Rear half of a two-piece air cylinder piston, 32 mm bore. It closes a magnet pocket and takes the nut that clamps both halves to the rod. Distances run forwards from its rear face.

- Front half: its 27.2 mm pocket has its floor at 6.5 and its open end at 1.5. This part must bear on the floor.
- Magnet: 27 × 21 × 4, against that floor. An O-ring 21 × 1.5 behind it, squeezed to 1.2, must keep it there.
- Guide band, 29.5 mm inside: must not slip off to the rear.
- M6 flange nut, 14.2 mm flange, 6 high, turned by a socket under 17 mm. It may stand out 1 mm at the rear.
- Stop ring, 19 to 24.9 mm in diameter, meets the rear face with 692 N.
- Air enters beside the rear rim.
- Clamp 2.1 kN; 10,000 a year.

All the surfaces are round, so this half is turned from 6061-T6 bar and then held by its hub for the nut's recess.

The 20.8 mm hub fits inside the magnet and is 6.5 mm long, so it reaches the pocket's floor and carries the clamp. The flange is 1.3 mm thick, which leaves exactly 1.2 mm for the O-ring behind the magnet. At 31 mm it holds the band and stays 0.5 mm off the bore. A 0.5 mm chamfer on its rear rim opens the way for the air.

The recess is 17 mm wide for the socket and 5.3 mm deep, so the nut stands out 0.7 mm. Its 1.2 mm floor is thin, but is pressed flat between nut and front half. The stop ring bears partly outside the hub: about 500 N at a 1 mm lever bends the flange with some 28 MPa.

The model, in FreeCAD:

```python
"""Piston rear."""

import FreeCAD as App
import Part
from FreeCAD import Vector

GAP = 0.2  # play of caged pieces
CHAMFER, BREAK = 0.5, 0.2  # on turned edges
GLAND_DEPTH = 1.2
REAR_D, REAR_HOLE, FLANGE_L = 31, 6.2, 1.3
MAGNET_BORE = 21
MAGNET_L = 4
REAR_L = FLANGE_L + GLAND_DEPTH + MAGNET_L  # an O-ring on the hub presses the magnet onto the pocket's floor
HUB_D = MAGNET_BORE - GAP
NUT_ROOM_D, NUT_ROOM_L = 17, 5.3  # takes a socket


def rim(part, diameter, z):
    """The round edge of this diameter at this height."""
    edges = [e for e in part.Edges if isinstance(e.Curve, Part.Circle)]
    return [e for e in edges
            if abs(e.Curve.Center.z - z) < 0.01 and abs(2 * e.Curve.Radius - diameter) < 0.01]


flange = Part.makeCylinder(REAR_D / 2, FLANGE_L)
hub = Part.makeCylinder(HUB_D / 2, REAR_L)
piston = flange.fuse(hub).removeSplitter()

nut_room = Part.makeCylinder(NUT_ROOM_D / 2, NUT_ROOM_L)
hole = Part.makeCylinder(REAR_HOLE / 2, REAR_L + 2, Vector(0, 0, -1))
piston = piston.cut(nut_room).cut(hole).removeSplitter()

piston = piston.makeChamfer(CHAMFER, rim(piston, REAR_D, 0))  # lets the air in behind the piston
piston = piston.makeChamfer(BREAK, rim(piston, HUB_D, REAR_L) + rim(piston, NUT_ROOM_D, 0))

result = piston
Part.show(result)
```
